Between a 2 mm sheet skirt and each 30 mm wide upright of a robot's frame there is a 3 mm gap that has to be filled, so that the screws don't pull the skirt into a dent. Two M4 screws pass through the gap, 166 mm apart on the upright's centreline, into nuts in its 8.2 mm slot. Another screw, with a 7 mm head, sits in that slot 24 mm below the midpoint between them and must stay reachable. The skirts are removed for service, and the filler must not fall out then. Yearly quantity: 800.

Loose washers would fill the gap, but they drop out each time the skirt comes off. One strip per upright covers both screws and can be glued to the profile.

I laser-cut it from 3 mm aluminium sheet, so the sheet's own thickness fills the gap and nothing needs machining. It is 26 mm wide, 2 mm inside the upright's face on each side, and bears on both lips of the slot. The length is 190 mm, which puts 12 mm of metal beyond each screw's centre. Corners are rounded to 3 mm.

The two screw holes are 4.5 mm. A third hole of 9 mm, 24 mm below the middle, lets the 7 mm screw head and its key pass with the strip in place.

CAD program (FreeCAD, mm):

```python
"""Skirt shim."""

import FreeCAD as App
import Part
from FreeCAD import Vector

FACE_SCREW_ZS = (181, 347)
SIDE_SCREW_Z = 240
POST_W = 30
SHIM_T = 3
CLEAR = {3: 3.4, 4: 4.5, 5: 5.5, 6: 6.6, 8: 9}


def holes(shape, d, z0, z1, at=((0, 0),)):
    return shape.cut([Part.makeCylinder(d / 2, z1 - z0, Vector(x, y, z0)) for x, y in at])


span = FACE_SCREW_ZS[1] - FACE_SCREW_ZS[0]
width, length = POST_W - 4, span + 24
part = Part.makeBox(width, length, SHIM_T, Vector(-width / 2, -length / 2, 0))
part = part.makeFillet(3, [e for e in part.Edges if e.BoundBox.ZLength > SHIM_T / 2])
part = holes(part, CLEAR[4], 0, SHIM_T, [(0, -span / 2), (0, span / 2)])
part = holes(part, 9, 0, SHIM_T, [(0, SIDE_SCREW_Z - sum(FACE_SCREW_ZS) / 2)])  # lets the 7 mm screw head in the slot pass

result = part
Part.show(result)
```
